Please design the right-hand front post of a gantry stand; we need 40 a year. It holds a vertical actuator, 50.8 mm wide, flat against its front. Heights are from the floor, depths from the post's front face.

- Below: a steel foot plate, top at 4.76.
- Both sides: flat tabs centred at 183, 939 and 1,583.5, each 73 high, with three M4 screws 20 apart at depth 20. They also lie on the actuator's sides.
- Left side: cross ladders at 225 to 507 and 1,261 to 1,543. Their M8 screws come from the left at depth 19.05, heights 281, 451, 1,317 and 1,487.
- Front: two M5 screws, 19 apart at 119, driven forward from behind into the actuator.
- Back: a mild steel brace, top at 1,478, and two ties, tops at 138 and 1,015, joined for good. The ties are channels, open below.

Fast moves push it sideways with 200 N near the top. Indoors, dry.

The foot, brace and ties are mild steel and stay on for good, so I weld, and take S235 channel, sawn to 1,615.2 mm and drilled.

The channel is 50.8 mm wide, like the actuator, so each tab lies flat on both. It is 38.1 deep with 4.76 walls, and open to the back. That leaves the M5 screws in reach from under the lower tie, and lets M8 weld nuts go in behind the left flange. The four 10.5 mm holes there centre the nuts' collars. The tab screws have M4 threads straight in the flanges: 4.76 mm is nearly seven pitches.

Between the ladders 754 mm of post is free. It bends in an S, so the moment is 200 × 377 = 75 N m. With a section modulus of 8,700 mm³ that is 9 MPa. Stiffness sets the section, not strength.

The post ends at 1,620, level with the top tabs' upper edges.

The model, in FreeCAD:

```python
"""Right post; z = 0 is its lower end, on the foot plate, 4.76 above the floor."""

import FreeCAD as App
import Part
from FreeCAD import Vector

LEFT, RIGHT = SIDES = (-1, 1)
X = Vector(1, 0, 0)
Y = Vector(0, 1, 0)
CLEAR = {3: 3.4, 4: 4.5, 5: 5.5, 6: 6.6, 8: 9}
CHANNEL_W = 50.8
CHANNEL_H = 38.1
CHANNEL_WALL = 4.763
POST_TOP = 1620
FOOT_T = 4.76
LADDER_Z, LADDER_H = (225, 1261), 282
LADDER_Y = CHANNEL_H / 2
LADDER_BOLTS = (-85, 85)  # M8 from inside the ladder's end into nuts welded in the post's open channel
COLLAR_D = 10.5
TAB_H = 73
TAB_Z = (183, 939, POST_TOP - TAB_H / 2)
TAB_POST_Y = 20
TAB_POST_HOLES = (-20, 0, 20)
BACK_SLOT_X = 9.5
UPRIGHT_Z = 133
BACK_HOLE_Z = 14
SHELF_TOP = 1130
SHELF_SCREWS = [(15, 18), (31, 37)]  # for a shelf on the left post only: y, drop from the shelf's top
CLIP_Z, CLIP_Y = (320, 570, 820), 28


def drilled(shape, points, way, d, depth):
    return shape.cut([Part.makeCylinder(d / 2, depth, Vector(*p), way) for p in points])


def channel_section(height):
    outer = CHANNEL_W / 2
    inner = outer - CHANNEL_WALL
    points = [
        (-outer, 0),
        (outer, 0),
        (outer, height),
        (inner, height),
        (inner, CHANNEL_WALL),
        (-inner, CHANNEL_WALL),
        (-inner, height),
        (-outer, height),
        (-outer, 0),
    ]
    return Part.Face(Part.makePolygon([Vector(x, y, 0) for x, y in points]))


def post_holes(side):
    """Holes through a post's flanges, M4 threads and seats for the weld nuts: size, flange, y, height above the floor."""
    holes = [(4, s, TAB_POST_Y, z + dz) for s in SIDES for z in TAB_Z for dz in TAB_POST_HOLES]
    holes += [(COLLAR_D, -side, LADDER_Y, z + LADDER_H / 2 + dz) for z in LADDER_Z for dz in LADDER_BOLTS]
    if side == LEFT:
        holes += [(4, side, CLIP_Y, z) for z in CLIP_Z] + [(4, side, y, SHELF_TOP - drop) for y, drop in SHELF_SCREWS]
    return holes


SEAT_HOLES = [(s * BACK_SLOT_X, 0, UPRIGHT_Z - BACK_HOLE_Z - FOOT_T) for s in SIDES]
side = RIGHT

piece = channel_section(CHANNEL_H).extrude(Vector(0, 0, POST_TOP - FOOT_T))
for d, flange, y, z in post_holes(side):
    piece = drilled(piece, [(flange * CHANNEL_W / 2, y, z - FOOT_T)], X * -flange, d, CHANNEL_WALL)
piece = drilled(piece, SEAT_HOLES, Y, CLEAR[5], CHANNEL_WALL)

result = piece
Part.show(result)
```
